This shaft takes the torque of a worm gearmotor through the wall of a sealed box to the hub of a track pulley. Positions are distances from the middle of the robot, along the shaft.

- 47 to 110 mm: hollow shaft of the gearmotor, bore 14 mm, keyway for a 5 mm key. The gearmotor hangs on this shaft.
- 110 to 117 mm: loose spacer ring.
- 117 to 126 mm: inner ring of a 6002 bearing, bore 15 mm.
- 126.8 to 133.8 mm: lip seal for a 20 mm shaft.
- 136 to 170 mm: aluminium hub, bore 15 mm, 5 mm keyway; its inner face needs a stop at 136 mm. Its pulley keeps it from moving out.
- An M6 x 16 screw with a 3 mm washer, from the gearmotor's end, must clamp gearmotor, spacer and bearing together.
- Torque 8 N m, peak 20 N m, both ways; 150 rpm. Belt pull: up to 400 N across the shaft at the bearing. Water and dirt outside the seal.
- Quantity: 600 a year.

One collar can serve three neighbours. It is 20 mm across, from 126 to 136 mm: its inner face stops the bearing, its rim carries the seal, and its outer face stops the hub.

I turn the shaft from 303 stainless, since the seal runs on bare metal in the wet. From the collar it steps down both ways, so everything slides on from its own end: 15.01 mm for a light press in the bearing, 14.97 mm for the hub and 13.97 mm for the gearmotor.

The inner end stops at 49 mm, 2 mm inside the hollow shaft, so the screw clamps the stack and not the shaft's own end. 

Two milled keyseats take keys 25 mm long. At 20 N m the core of 11 mm under the smaller one sees 16 x 20,000 / (π x 11³) = 77 MPa in shear. At the hub the belt adds 400 x 14.5 / 331 = 18 MPa in bending.

CAD program (build123d, mm):

```python
"""Drive shaft."""

from build123d import *

X, Y, Z = Vector(1, 0, 0), Vector(0, 1, 0), Vector(0, 0, 1)
PITCH = {3: 0.5, 4: 0.7, 5: 0.8, 6: 1, 8: 1.25}  # ISO metric coarse
STOUT = 3
PLATE = 5
WHEEL_BEARING = (15, 32, 9, 20.4)
SHAFT = 15
KEY = 5
KEYSEAT_W = 4.98
KEYSEAT = 3
SLIP_FIT = 0.03
JOURNAL_FIT = 0.01
BOX_Y = 130
WALL_Y = BOX_Y - STOUT
TRACK_Y = 190.5
WHEEL_W = 98
FLANGE_T = 12
FLANGE_LIP = 2
GEARBOX_W = 56
QUILL_BORE = 14
QUILL_L = 63
TORQUE_GAP = 3.5
FLANGE_Y = WALL_Y - FLANGE_T
GEARBOX_Y = FLANGE_Y - TORQUE_GAP - PLATE - GEARBOX_W / 2
SEAL_LAND = 20
HUB_T = 5.5
HUB_L = 34
TRACK_KEY_L = 25
HUB_Y = TRACK_Y - WHEEL_W / 2 - HUB_T


def at(x, y, z, up=Z, right=None):
    """A place whose own z points along up."""
    up = Vector(up)
    return Location(Plane((x, y, z), x_dir=right or (X if abs(up.X) < 1e-6 else Y), z_dir=up))


def outline(*corners):
    """A closed sketch through corners (x, y) or (x, y, radius)."""
    with BuildSketch() as sketch:
        with BuildLine():
            Polyline(*[c[:2] for c in corners], close=True)
        make_face()
        for x, y, radius in (c for c in corners if len(c) == 3):
            fillet(sketch.vertices().sort_by_distance((x, y, 0))[0], radius)
    face = sketch.face()
    return Sketch([face if face.normal_at().Z > 0 else -face])


def turned(*corners, place=Location(), mode=Mode.ADD):
    """Revolves a half section of corners (diameter, z) or (diameter, z, chamfer) about z."""
    points, section = [Vector(c[0] / 2, c[1]) for c in corners], []
    for k, (corner, point) in enumerate(zip(corners, points)):
        neighbours = (points[k - 1], points[(k + 1) % len(points)])
        section += [point + (n - point).normalized() * corner[2] for n in neighbours] if len(corner) == 3 else [point]
    axis = Axis(place.position, Plane(place).z_dir)
    revolve(place * (Plane.XZ * outline(*[(p.X, p.Y) for p in section])), axis, mode=mode)


def tapped(size, depth, place, pitch=None):
    """A blind thread down from place, with its tap drill three pitches deeper."""
    pitch = pitch or PITCH[size]
    core, end = round((size - pitch) * 20) / 20, depth + 3 * pitch
    turned((0, 0), (size, 0), (size, -depth), (core, -depth), (core, -end), (0, -end - 0.3 * core), place=place, mode=Mode.SUBTRACT)


POST_THREAD = 15


def keyseat(diameter, z, length):
    with BuildSketch(Plane.YZ.offset(diameter / 2 - KEYSEAT)) as seat:
        with Locations((0, z)):
            SlotOverall(length, KEYSEAT_W, rotation=90)
    extrude(seat.sketch, amount=KEY, mode=Mode.SUBTRACT)


JOURNAL = SHAFT + JOURNAL_FIT
SHAFT_ENDS, SHAFT_SHOULDER = (GEARBOX_Y - QUILL_L / 2 + 2, HUB_Y + HUB_L - 2), FLANGE_Y + FLANGE_LIP + WHEEL_BEARING[2]
SHAFT_KEYS = ((QUILL_BORE, GEARBOX_Y + 10), (SHAFT, HUB_Y + HUB_L / 2 - 1))  # diameter, middle

(inner, outer), quill, hub, step = SHAFT_ENDS, QUILL_BORE - SLIP_FIT, SHAFT - SLIP_FIT, GEARBOX_Y + QUILL_L / 2 + 2
with BuildPart() as shaft:
    turned((0, inner), (quill, inner, 0.5), (quill, step - 1.5), (JOURNAL, step), (JOURNAL, SHAFT_SHOULDER), (SEAL_LAND, SHAFT_SHOULDER),
           (SEAL_LAND, HUB_Y, 1), (hub, HUB_Y), (hub, outer, 0.5), (0, outer))
    for diameter, z in SHAFT_KEYS:
        keyseat(diameter, z, TRACK_KEY_L)
    tapped(6, POST_THREAD + 1, at(0, 0, inner, -Z))

result = shaft.part
```
